Please design the upper body half of a 14 g toy quadcopter that is often dropped. Heights are from the floor.

- Motors: four, Ø6 × 12 mm, on a 36 mm square, front faces at 16.1 mm. This part alone grips them; a ledge of the lower half lies 0.1 mm under each. Each pulls up with 0.08 N; its Ø2.2 nose and its shaft point up.
- Lower half: meets yours at 10 mm. Outside each motor it has a springy bar, underside at 11 mm, top at 12 mm, inner face 4.9 mm from the motor axis, 2.7 mm clear between its legs.
- Circuit board: from 10 to 10.8 mm. Its 3.1 mm wide arms end in a Ø7.8 mm ring round each motor, with an ear 2.2 mm wide that reaches 4.2 mm outward from the motor axis.
- Screws: four, 1.2 × 6, from below, heads seated at 9 mm, 15 mm from the middle on the diagonals.
- Bumper posts: 2.6 mm wide, 3.1 to 5.25 mm outside each motor axis, pushed in from above, standing on a step at 12.3 mm, with barbs 3.4 mm across below it.
- Side openings: switch lever at the tail, charge socket 4.25 × 3.4 mm at the right.

We need 200,000 a year.

Low weight and a sure hold on four motors decide this part. It is moulded in ABS with walls of 0.9 mm, the least our moulder fills. Round the motors they thin to between 0.5 and 0.8 mm: in the collars, round the board's rings, behind the teeth and beside the barbs. These stretches are at most 3 mm high, 3 / 0.5 = 6 times the least thickness, and thicker walls feed them, so they still fill.

Each motor slides up into a 6.08 mm bore, where four ribs leave 5.94 mm between them. Held to ±0.04 mm, they grip a can of exactly 6 mm by 0.02 to 0.10 mm in every copy. A can under 5.98 mm would be loose in the widest, so the order for the motors must ask for at least 5.99 mm. A 0.9 mm ring above the can takes its pull, and the ring's 4.6 mm hole passes nose and shaft.

Outside each motor a tooth reaches 0.35 mm past the springy bar's inner face and ends 0.15 mm below the bar, so the halves click together. The bumper's socket is 2.7 mm wide, with its floor at 12.3 mm. It opens into the motor's bore and down through the brow above the tooth, so core and cavity form it without slides.

The screws enter 2.8 mm bosses with 1 mm pilots and reach 15 − 10.8 = 4.2 mm into them.

CAD program (FreeCAD, mm):

```python
"""Canopy."""

import math
import FreeCAD as App
import Part
from FreeCAD import Vector

DRAFT = 1
RIB_D = 0.7
PLAY = 0.15  # on each side, where a moulding slips over another part
PITCH = 36  # motor to motor
ARM = PITCH / math.sqrt(2)  # middle to motor
SEAM = 10  # canopy meets lower shell
WALL = 0.9  # the thinnest that ABS fills
WAIST = 11.6  # middle to each hollow side
SCOOP_R = 18.8  # the hollow sides in plan
SCOOP_AT = WAIST + SCOOP_R
CROWN, DOME_R, CREASE_R = 20.3, 50, 1.8
FLANK_R, FLANK_LEAN, FLANK_SWEEP = 26, 3, 30  # the canopy's sides curl inward
ARM_END = ARM - 2  # the arms end inside the pods
POD_R, POD_TAPER = 4.7, 0.08
SHOULDER, COLLAR_R, COLLAR_TOP, COLLAR_HOLE, COLLAR_EDGE_R = 14.2, 3.9, 17, 4.6, 0.7
POD_ROOM_R = 3.5
VENT_W, VENT_TOP, VENT_FLAT = 2.3, 15.6, 3.75
LUG_W = 4.7
LUG_IN = 4.9
LUG_TOP = 12
LOOP_GAP = 2.7
LOOP_BAR = 1
PAD_OUT, TOOTH_W, TOOTH_CATCH, TOOTH_TOP = LUG_IN - 0.1, LOOP_GAP - 2 * PLAY, 0.35, LUG_TOP - LOOP_BAR - PLAY
EAVES, BROW_OUT, BROW_CORNER = LUG_TOP + PLAY, 6.3, 0.7
SOCKET_W, SOCKET_OUT, SOCKET_FLOOR, SOCKET_WELL = 2.7, 5.3, 12.3, 4  # takes the guard's post
DOORWAY_W = 3.9
SCREW_AT = 15
BOSS_D = 2.8
AIR_PILOT = 1
TAIL_GAPS = ((90, 3.8, 2.4), (180, 4.9, 4.6))  # switch and charge socket: direction, width, height
MOTOR_D = 6
MOTOR_GRIP = 0.06
MOTOR_FACE = COLLAR_TOP - WALL
POST_BARB = 0.33
BOARD_T = 0.8
BOARD_TOP = SEAM + BOARD_T
RING_D = 7.8
EAR_W = 2.2
EAR_OUT = 4.2

ORIGIN = Vector(0, 0, 0)
Z_AXIS = Vector(0, 0, 1)


def lean(height, degrees):
    return height * math.tan(math.radians(degrees))


def outline(points, y=0):
    """A face across y through (x, z)."""
    corners = [Vector(x, y, z) for x, z in points]
    return Part.Face(Part.makePolygon(corners + corners[:1]))


def turned(*profile):
    """A body of revolution about z through (radius, height)."""
    return outline(profile).revolve(ORIGIN, Z_AXIS, 360)


def peg(d, z0, z1, draft):
    """A cone that is d across at z0 and narrows toward z1; a negative draft widens it."""
    return turned((0, z0), (d / 2, z0), (d / 2 - lean(abs(z1 - z0), draft), z1), (0, z1))


def crush_rib(mouth, end):
    """A round rib along z, pointed at the mouth where the other part comes in."""
    return turned((0, mouth), (0.05, mouth), (RIB_D / 2, mouth + math.copysign(0.6, end - mouth)), (RIB_D / 2, end), (0, end))


def block(x0, x1, wide, z0, z1, draft):
    """A block from x0 to x1, centred on y, that narrows from z0 to z1."""
    sections = []
    for z, less in ((z0, 0), (z1, lean(abs(z1 - z0), draft))):
        a, b, c = x0 + less, x1 - less, wide / 2 - less
        sections.append(Part.makePolygon([Vector(a, -c, z), Vector(b, -c, z), Vector(b, c, z), Vector(a, c, z), Vector(a, -c, z)]))
    return Part.makeLoft(sections, True, True)


def slab(wide, *side_view):
    """A plate across y with this outline in x and z."""
    return outline(side_view, -wide / 2).extrude(Vector(0, wide, 0))


def polar(shape, radius, count, start=0):
    """Copies of a shape around z, each with +x pointing away from the middle."""
    moved = shape.translated(Vector(radius, 0, 0))
    return [moved.rotated(ORIGIN, Z_AXIS, start + i * 360 / count) for i in range(count)]


def at_pods(shape):
    """The four motor axes, each with +x pointing away from the middle."""
    return polar(shape, ARM, 4, 45)


def at_screws(shape):
    return polar(shape, SCREW_AT, 4, 45)


def canopy_body(inset):
    """The domed X between the pods, inset from the outside."""
    centre = (SCOOP_R + FLANK_R * math.cos(math.radians(FLANK_LEAN)), SEAM - FLANK_R * math.sin(math.radians(FLANK_LEAN)))
    low, middle, high = [
        Vector(centre[0] + (FLANK_R - inset) * math.cos(math.radians(angle)), 0, centre[1] + (FLANK_R - inset) * math.sin(math.radians(angle)))
        for angle in (180, 180 - FLANK_SWEEP / 2, 180 - FLANK_SWEEP)
    ]
    flank = Part.Arc(low, middle, high).toShape()
    sides = Part.makePolygon([high, Vector(0, 0, high.z), Vector(0, 0, low.z), low])
    scoop = Part.Face(Part.Wire([flank] + sides.Edges)).revolve(ORIGIN, Z_AXIS, 360)

    dome = Part.makeSphere(DOME_R - inset)
    dome.rotate(ORIGIN, Vector(0, 1, 0), 90)  # keeps the sphere's seam and poles off the canopy
    dome.translate(Vector(0, 0, CROWN - DOME_R))
    body = Part.makeCylinder(ARM_END, CROWN, Vector(0, 0, SEAM)).common(dome)
    body = body.cut(polar(scoop, SCOOP_AT, 4))
    creases = [edge for edge in body.Edges if edge.Length > ARM and edge.CenterOfMass.z > SHOULDER]
    return body.makeFillet(CREASE_R - inset, creases)


def between_pods(body):
    """A body's room, ending at the pods' walls."""
    pod_wall = peg(2 * POD_R + 0.1, SEAM, CROWN, 2).fuse(peg(2 * POD_R + 0.1, SEAM, 0, -1)).removeSplitter()
    return body.cut(at_pods(pod_wall))


def lug(reach, corner, *side_view):
    """A lug on a pod's outer side, with its corners taken off."""
    side = (reach + LUG_W / 2 - corner) * math.sqrt(2)
    box = Part.makeBox(side, side, 2 * CROWN, Vector(-side / 2, -side / 2, -CROWN))
    box.rotate(ORIGIN, Z_AXIS, 45)
    return slab(LUG_W, *side_view).common(box)


def pod():
    """One stepped motor collar, with the tooth for the lower shell's loop and the brow that rings the guard's socket."""
    tip = LUG_IN + TOOTH_CATCH
    collar = turned((0, SEAM), (POD_R, SEAM), (POD_R - POD_TAPER, SHOULDER - 0.3), (COLLAR_R + 0.05, SHOULDER), (COLLAR_R - 0.05, COLLAR_TOP), (0, COLLAR_TOP))
    rim = [edge for edge in collar.Edges if edge.BoundBox.ZMin > COLLAR_TOP - 0.01 and isinstance(edge.Curve, Part.Circle)]
    collar = collar.makeFillet(COLLAR_EDGE_R, rim)
    # flats at the vents
    collar = collar.cut(polar(block(VENT_FLAT, POD_R, 2 * VENT_W, SHOULDER, COLLAR_TOP + 0.2, -DRAFT), 0, 2, 90))
    brow = lug(BROW_OUT, BROW_CORNER, (MOTOR_D / 2, SEAM), (PAD_OUT, SEAM), (PAD_OUT, EAVES), (BROW_OUT, EAVES), (BROW_OUT - 0.03, SHOULDER - 0.8), (SOCKET_OUT + 0.3, SHOULDER),
               (MOTOR_D / 2, SHOULDER))
    tooth = slab(TOOTH_W, (POD_R - 0.2, SEAM), (PAD_OUT, SEAM), (tip, TOOTH_TOP - 0.25), (tip, TOOTH_TOP), (POD_R - 0.2, TOOTH_TOP))
    return collar.fuse(brow).removeSplitter().fuse(tooth).removeSplitter()


def pod_room():
    """The inside of one collar: seats for the board's ring and the motor, room for the guard's barbs, and the vents."""
    ring, bore, roof = RING_D / 2 + 0.1, MOTOR_D / 2 + 0.04, BOARD_TOP + 0.05
    room = turned((0, SEAM - 1), (ring + 0.03, SEAM - 1), (ring, roof), (POD_ROOM_R, roof), (POD_ROOM_R - 0.05, SHOULDER - 1.5), (bore + 0.3, SHOULDER - 1),
                  (bore + 0.05, SHOULDER - 0.6), (bore, SHOULDER + 0.2), (bore, MOTOR_FACE), (COLLAR_HOLE / 2, MOTOR_FACE), (COLLAR_HOLE / 2 - 0.02, COLLAR_TOP + 0.2), (0, COLLAR_TOP + 0.2))
    # ribs that grip the motor
    room = room.cut(polar(crush_rib(SHOULDER - 0.8, MOTOR_FACE), (MOTOR_D - MOTOR_GRIP + RIB_D) / 2, 4, 45))
    spaces = [
        block(2, SOCKET_WELL, SOCKET_W + 2 * POST_BARB + 0.2, SEAM - 1, SOCKET_FLOOR, 0.5),
        block(2, MOTOR_D / 2 + 0.1, SOCKET_W + 0.2, SEAM - 1, MOTOR_FACE, 0.5),  # the socket is open to the bore
        *polar(block(2, VENT_FLAT + 0.08, VENT_W + 0.1, SEAM, VENT_TOP, 0.6), 0, 2, 90),  # the vents open above the shoulder
        block(2, EAR_OUT + 0.12, EAR_W + 2 * PLAY, SEAM - 1, roof, 0.5),
        block(-POD_R - 0.3, -2, DOORWAY_W, SEAM - 1, BOARD_TOP + 0.2, DRAFT),
    ]
    for space in spaces:
        room = room.fuse(space).removeSplitter()
    return room


def guard_socket():
    """It goes down beside the motor, and on through the brow as far as the tooth."""
    top = COLLAR_TOP + 0.1
    socket = block(MOTOR_D / 2 + 0.02, SOCKET_OUT, SOCKET_W, SOCKET_FLOOR, top, -0.5)
    return socket.fuse(block(PAD_OUT - 0.05, SOCKET_OUT, SOCKET_W, SOCKET_FLOOR, TOOTH_TOP, 0.5)).removeSplitter()


def tail_gaps():
    return [
        block(WAIST - 3, WAIST + 0.6, wide, SEAM - 0.5, SEAM + high, DRAFT).rotated(ORIGIN, Z_AXIS, angle)
        for angle, wide, high in TAIL_GAPS
    ]


def pilot_hole(d, mouth, end):
    """A cored hole for a self-tapping screw, with a lead-in."""
    return turned((0, mouth), (d / 2 + 0.2, mouth), (d / 2 + 0.02, mouth + math.copysign(0.3, end - mouth)), (d / 2 - lean(abs(end - mouth), 0.5), end), (0, end))


def make_canopy():
    mid_wall = canopy_body(WALL / 2)
    bosses = [boss.common(mid_wall) for boss in at_screws(peg(BOSS_D, BOARD_TOP, CROWN, -0.6))]
    canopy = canopy_body(0).cut(between_pods(canopy_body(WALL)))
    canopy = canopy.fuse(at_pods(pod())).removeSplitter()
    canopy = canopy.cut(at_pods(pod_room()))
    canopy = canopy.cut(at_pods(guard_socket()))
    canopy = canopy.fuse(bosses).removeSplitter()
    canopy = canopy.cut(at_screws(pilot_hole(AIR_PILOT, BOARD_TOP, COLLAR_TOP)))
    return canopy.cut(tail_gaps()).removeSplitter()


result = make_canopy()
Part.show(result)
```
